The moving core of a normally shut vent valve: a coil lifts it off the seat, a spring pushes it back.

Zero is the top of the raised seat, 2 mm across with a 0.25 mm hole. A fixed magnetic pole faces it, with its flat end at 26.8 mm. The core slides in a non-magnetic tube of 6.2 mm bore.

A 4 mm rubber disc, 1.5 mm thick, does the sealing and should be pressed about 0.2 mm into the seat. The spring is 3 mm across; it pushes from the pole and is 8.7 mm long with the valve shut. It must never be squeezed below 6 mm.

Stroke: 0.5 to 0.9 mm. More costs too much pull, less chokes the flow. Medium: dry nitrogen at 0.5 bar gauge, 5 to 40 C, with the coil running hot. Quantity: 600 a year.

The core must conduct the field and not rust, which points to 430, a magnetic stainless steel. It is a plain turned pin, 6 mm across, with 0.1 mm play on each side in the tube.

The length follows from the two ends. The rubber disc is glued into a pocket 1.2 mm deep and stands 0.3 mm proud. The pocket is 4.1 mm across, so it does not grip the disc; without glue the gas would keep the disc on the seat when the core lifts. Pressed 0.2 mm into the seat, it keeps the metal 0.1 mm clear, so only rubber touches. With the body 26 mm long, the top is then at 26.1 mm and the stroke is 0.7 mm. Lifted, the rubber opens a ring gap of pi x 2 x 0.5 = 3 mm2, far more than the 0.25 mm hole needs.

The spring sits in a pocket 3.2 mm across and 8 mm deep. With the valve open it is wholly inside, 8 mm long, so the core's flat end meets the pole and the spring is never crushed. A 1.4 mm wall remains round it for the field.

The model, in CadQuery:

```python
"""Plunger. Z = 0 is its lower end, 0.1 mm above the top of the seat when the valve is shut; Z points to the pole."""

import cadquery as cq

PLUNGER_R = 3
PLUNGER_L = 26
SEAL_D = 4
SEAL_POCKET = 1.2
SPRING_POCKET_D = 3.2
SPRING_POCKET = 8

plunger = (
    cq.Workplane("XY")
    .circle(PLUNGER_R)
    .extrude(PLUNGER_L)
    .faces("<Z")
    .workplane()
    .hole(SEAL_D + 0.1, SEAL_POCKET)
    .faces(">Z")
    .workplane()
    .hole(SPRING_POCKET_D, SPRING_POCKET)
)

result = plunger
```
